The operator steers our lifting arm by a loop of 25 mm tube, 348 mm long and 340 mm wide outside, with bends of 50 mm radius. Your panel lies on the loop's two cross tubes and carries six air push-buttons for 22 mm holes. Measure from the loop's top edge, on its centre line.

Four heads are 30 mm across (enable, grip, release, load), one is 28 (brake) and the stop is a 40 mm mushroom. Behind each is a valve 28 mm across. A tray covers these from behind, 203 x 87 mm inside and centred 173 mm down. Its lips reach 130 mm across and take four M4 screws on a 166 x 112 mm pattern. Gripping and releasing each need "enable" held with the other hand. Gloved hands must get round the side tubes. 120 a year.

Hands come first. The side tubes are 290 mm apart inside, so a panel 130 mm wide leaves 80 mm each side for a glove, and just covers the tray's lips. Without its tongue for "enable" it is 332 mm long, which carries it 4.5 mm past the middle of each cross tube, where it can be welded down.

"Grip" and "release" go at the bottom of the tray's field. "Enable" at its top, 162 mm away along the panel, would not ensure two hands: most adult hands can span that, so one hand could close the jaws on the other. The heads would be 132 mm apart, 128 short of the 260 that ISO 13851 asks against one-handed use, and the tray allows little more. So "enable" stands on a tongue of the panel, 40 mm above the loop's top edge, which leaves 265 mm between its head and that of "grip", and more to "release". Stop, brake and load lie in line between them, with 10 mm free beside the mushroom.

The tongue is 46 mm wide, lies over the top cross tube and ends 75 mm above the loop; the panel's end is welded to the tube beside it. In line with "grip", 22 mm off the centre line, the valve would stand 2 mm from the arm that carries the loop, with no room for a cover's wall, so the tongue's middle is 30 mm off. The tray can't reach this valve. I ask the tray's designer for a cover 34 mm square and 60 mm deep inside, with lips for two M4 screws 52 mm apart along the panel and a notch toward the tray for the valve's three 4 mm tubes, and for a 20 mm grommet hole in the tray's top wall, where they go in.

I use 5 mm S235. It stiffens the loop and gives the M4 screws seven turns of thread, so the tray and the cover need no nuts. Outline and 22.5 mm button holes are laser cut, and the six threads are tapped in a jig.

The model, in FreeCAD:

```python
"""Handle panel."""

import FreeCAD as App
import Part
from FreeCAD import Vector

HANDLE_L = 348
PANEL_W, PANEL_T, BUTTON_HOLE = 130, 5, 22.5
TRAY_L = 206
TRAY_W = 90
TRAY_LIP = 20
TRAY_AT = 173
TONGUE_L, TONGUE_W = 75, 46  # carries "enable" above the loop, where one hand can't span it and "grip" or "release"
COVER_SCREW_PITCH = 52  # of the cover on the valve of "enable"
BUTTON_AT = {"enable": (-213, 30), "load": (44, 0), "grip": (82, 22), "release": (82, -22), "brake": (6, 0), "stop": (-38, 0)}


def square(x_pitch, y_pitch):
    return [Vector(i * x_pitch / 2, j * y_pitch / 2, 0) for i in (-1, 1) for j in (-1, 1)]


BUTTONS = [Vector(TRAY_AT + x, y, 0) for x, y in BUTTON_AT.values()]
COVER_SCREWS = [BUTTONS[0] + Vector(k * COVER_SCREW_PITCH / 2, 0, 0) for k in (-1, 1)]
TRAY_SCREWS = [Vector(TRAY_AT, 0, 0) + place for place in square(TRAY_L - 40, TRAY_W + TRAY_LIP + 2)]


def rounded_plate(length, width, radius, corner):
    plate = Part.makeBox(length, width, PANEL_T, corner)
    upright = [e for e in plate.Edges if e.BoundBox.ZLength > PANEL_T / 2]
    return plate.makeFillet(radius, upright)


def holes(places, diameter):
    return [Part.makeCylinder(diameter / 2, PANEL_T + 2, place + Vector(0, 0, -1)) for place in places]


panel = rounded_plate(HANDLE_L - 16, PANEL_W, 10, Vector(8, -PANEL_W / 2, 0))
tongue = rounded_plate(2 * TONGUE_L, TONGUE_W, 10, Vector(-TONGUE_L, BUTTON_AT["enable"][1] - TONGUE_W / 2, 0))
panel = panel.fuse(tongue).removeSplitter()
panel = panel.cut(holes(BUTTONS, BUTTON_HOLE) + holes(TRAY_SCREWS, 4) + holes(COVER_SCREWS, 4))

result = panel
Part.show(result)
```
